Lower half of a drone's slide-in battery. Sizes in mm; y toward the contacts, z up, the seam with the lid at z 1.

- Contents: a pouch cell 22 x 43 x 9, front end at y 15.6, with 0.5 of insulator on that end and a 1 foam pad behind. A board 22.4 x 9.3 x 0.8 stands across at y 17.2. Its receptacle, 9.2 x 5.2, centred at z 1, faces forward and ends at y 22.
- Lid: 25 wide, with ledges at y -15.3 and 9 on both sides, outer faces at x ±11.4, tops at z 5.7. It must snap on; no welding or screws.
- Bay: rails 26.4 apart, floor at z -4.8 from y -26.8 forward, front stop at y 22.4. A slot 4.2 wide through the floor, open at the tail, runs to y -24.2.
- Tail cap: a hook 5.4 wide, inner face at z -6.6, its 0.65 barb catching with a face at y -28.05 that looks to the tail. A latch tongue at z -9.9 may bend only 0.6 toward the tray at y -25.
- 100,000 a year.

The bay leaves 26.4 mm, so the tray is 26 mm wide and 51.4 mm long, with bevelled front corners to find the rails. ABS, injection moulded, gives a 0.9 mm floor and catches that can flex.

Four arms rise from the sides and snap over the lid's ledges. Each is about 1 mm thick and stands 4.8 mm above the seam to its catch. It bends 0.35 mm, a strain of 1.5 × 1 × 0.35 / 4.8² = 2.3 %. Steel reaching through the floor forms the barbs, so no slides are needed, and the arms' edges lean 3° to suit.

Ribs hold the board in a 1 mm slot. The rear ones start at y 16.1, so the cell's insulated end bears on them and not on the board's solder joints. The front wall opens 9.7 mm wide for the receptacle. A ridge at the rear takes the tail cap's hook, and a post ahead of it stops the latch tongue. Seventy 1.4 mm holes vent the floor.

CAD program (CadQuery, mm):

```python
"""Battery tray."""

import math
import cadquery as cq

WALL, RIB, DRAFT = 1.0, 0.9, 0.6
SIDES = (1, -1)
SHUT_OFF = 3  # the lean of faces where a mould's halves shut on each other
SHUT_LEAN = math.tan(math.radians(SHUT_OFF))
GAP = 0.1
RAIL_X = 13.2
LEAD_IN = 0.8
BOX_Y, BOX_Z, BOX_SEAM, BOX_END = (-29.3, 22.1), (-4.7, 6.8), 1, 1.2
TRAY_X, TRAY_INSIDE, LID_X, BOX_INSIDE = 13, 11.35, 12.5, 11.5
CATCH_Y, CATCH_W, CATCH_LEDGE = (-15.3, 9), 5.6, 5.8  # an arm's width at the seam
CATCH_WINDOW = 1.65
HOLE_D, HOLE_PITCH, HOLE_COUNT, HOLE_Y = 1.4, (2.95, 3.8), (7, 10), -5.2
CELL_FRONT = 15.6
CELL_INSULATOR = (22, 8.4, 0.5)
TAB_W = 3
CELL_FLOOR, CELL_STOP_Y, CELL_STOP_H = BOX_Z[0] + RIB, CELL_FRONT + CELL_INSULATOR[2], 1.3
CAP_HOOK_W = 5.4
CAP_WINDOWS = [(7.5, 5.8), (-6.6, -4.9)]
TONGUE_Z = (9.9, 11)
LATCH_ROOT_Y = -33.6
LATCH_ANGLE = 3.6
LATCH_STOP_W, LATCH_STOP_Y = 3, (-26.3, -24.6)
BOARD_T = 0.8
GUARD_Y = 17.2
GUARD_X = 11.2
TAB_PADS = [(s * 8.4, -0.9) for s in SIDES]
SOCKET_X = 4.6
SOCKET_H = 5.2


def block(x, y, z, taper=0):
    """A block between two values on each axis; with taper it narrows from its root z[0] to its tip z[1]."""
    return (
        cq.Workplane("XY", origin=(sum(x) / 2, sum(y) / 2, z[0]))
        .rect(abs(x[1] - x[0]), abs(y[1] - y[0]))
        .extrude(z[1] - z[0], taper=taper)
    )


def wedge(x, y, z, drafts=(DRAFT, DRAFT)):
    """A block that narrows from its root z[0] to its tip z[1]: its two x sides by their drafts, its y sides as a shut-off does."""
    def outline(span, angles):
        low, high = (abs(z[1] - z[0]) * math.tan(math.radians(angle)) for angle in angles)
        return [(span[0], z[0]), (span[1], z[0]), (span[1] - high, z[1]), (span[0] + low, z[1])]
    return prism("YZ", outline(y, (SHUT_OFF, SHUT_OFF)), x).intersect(
        prism("XZ", outline(x, drafts), (-y[1], -y[0]))
    )


def prism(plane, points, span):
    """A polygon on a plane, drawn out between two distances from it."""
    return (
        cq.Workplane(plane)
        .workplane(offset=min(span))
        .polyline(points)
        .close()
        .extrude(abs(span[1] - span[0]))
    )


def about(middle, width):
    return middle - width / 2, middle + width / 2


def both(shape):
    return shape.union(shape.mirror("YZ"))


def box_outline(half, z, taper, inside=False):
    """The cartridge in plan, from z[0] to z[1]; its front corners lead it into the frame."""
    y = (BOX_Y[0] + BOX_END, BOX_Y[1] - BOX_END) if inside else BOX_Y
    corner = 0.4 if inside else 1
    return (
        cq.Workplane("XY", origin=(0, 0, z[0]))
        .polyline([
            (-half, y[0]), (half, y[0]),
            (half, y[1] - corner), (half - corner, y[1]),
            (corner - half, y[1]), (-half, y[1] - corner),
        ])
        .close()
        .extrude(z[1] - z[0], taper=taper)
    )


def box_lead_in(face):
    """The bevel along the nose's edge on that face."""
    s = math.copysign(1, face)
    return prism("YZ", [(BOX_Y[1] - LEAD_IN, face), (BOX_Y[1], face - s * LEAD_IN), (BOX_Y[1], face)], (-RAIL_X, RAIL_X))


def box_vents():
    return (
        cq.Workplane("XY", origin=(0, HOLE_Y, BOX_Z[0] - 1))
        .rarray(*HOLE_PITCH, *HOLE_COUNT)
        .circle(HOLE_D / 2)
        .extrude(BOX_Z[1] - BOX_Z[0] + 2)
    )


def socket_mouth():
    """Widest at the seam."""
    return block(
        about(0, 2 * SOCKET_X + 0.5),
        (BOX_Y[1] - 2, BOX_Y[1] + 1),
        (BOX_SEAM, BOX_SEAM - (SOCKET_H + 0.2) / 2),
        SHUT_OFF,
    )


def cap_ridge(window, face):
    """The ridge along the cartridge's rear edge that a hook of the tail cap snaps over."""
    crest = window[0] - math.copysign(GAP, window[0])
    return prism("YZ", [(BOX_Y[0] + 0.1, face * 0.9), (BOX_Y[0] + 0.1, crest - math.copysign(0.4, crest)), (BOX_Y[0] + 0.6, crest), (BOX_Y[0] + 1.1, crest), (BOX_Y[0] + 1.1, face * 0.9)], about(0, CAP_HOOK_W))


def latch_stop(face):
    """A post that a latch's tongue lands on once its barb is free, so that a hard pinch can't overbend it."""
    top = TONGUE_Z[0] - (LATCH_STOP_Y[1] - LATCH_ROOT_Y) * math.tan(math.radians(LATCH_ANGLE)) - 0.05
    return block(about(0, LATCH_STOP_W), LATCH_STOP_Y, (face - math.copysign(0.4, face), math.copysign(top, face)), 1)


def board_slots(z):
    """Ribs on both sides of the protection board, and one across. The cell's insulator bears on the rear ones, which keep it off the solder joints."""
    slots = block(about(0, 2 * TAB_PADS[0][0] - TAB_W - 1), (CELL_STOP_Y, CELL_STOP_Y + WALL), (z[0], z[0] + math.copysign(CELL_STOP_H, z[1] - z[0])), DRAFT)
    for y in (CELL_STOP_Y, GUARD_Y + BOARD_T + GAP):
        slots = slots.union(both(block((GUARD_X - 0.9, BOX_INSIDE + 0.5), (y, y + WALL), z, DRAFT)))
    return slots


def catch_span(y, z):
    """A catch arm's two edges at one height. They lean with the steel that forms its barb"""
    return about(y, CATCH_W - 2 * SHUT_LEAN * (z - BOX_SEAM))


def catch_window(y):
    face = BOX_INSIDE + 0.1
    return wedge((face - CATCH_WINDOW, face), catch_span(y, BOX_Z[0]), (BOX_Z[0], CATCH_LEDGE), (SHUT_OFF, DRAFT))


# Four catch arms reach over the lid; their edges and the seam lie open on the cartridge's side
tray = box_outline(TRAY_X, (BOX_SEAM, BOX_Z[0]), DRAFT).cut(
    box_outline(TRAY_INSIDE, (BOX_SEAM, CELL_FLOOR), DRAFT, inside=True)
)
for y in CATCH_Y:
    slot = block((LID_X, TRAY_X + 1), about(y, CATCH_W + 0.2), (BOX_Z[0], BOX_SEAM), DRAFT)
    arm = wedge((TRAY_INSIDE, LID_X + 0.05), catch_span(y, BOX_SEAM), (BOX_SEAM, BOX_Z[1]))
    barb = prism("XZ", [(BOX_INSIDE + 0.4, CATCH_LEDGE), (BOX_INSIDE - 0.45, CATCH_LEDGE), (BOX_INSIDE - 0.45, CATCH_LEDGE + 0.2), (BOX_INSIDE + 0.1, BOX_Z[1]), (BOX_INSIDE + 0.4, BOX_Z[1])], catch_span(-y, BOX_Z[1]))
    tray = (
        tray.cut(both(slot))
        .union(both(arm))
        .union(both(barb))
        .cut(both(catch_window(y)))
    )

result = (
    tray.union(board_slots((CELL_FLOOR, BOX_SEAM - 0.5)))
    .union(cap_ridge(CAP_WINDOWS[1], BOX_Z[0]))
    .union(latch_stop(BOX_Z[0]))
    .cut(box_vents())
    .cut(socket_mouth())
    .cut(box_lead_in(BOX_Z[0]))
)
```
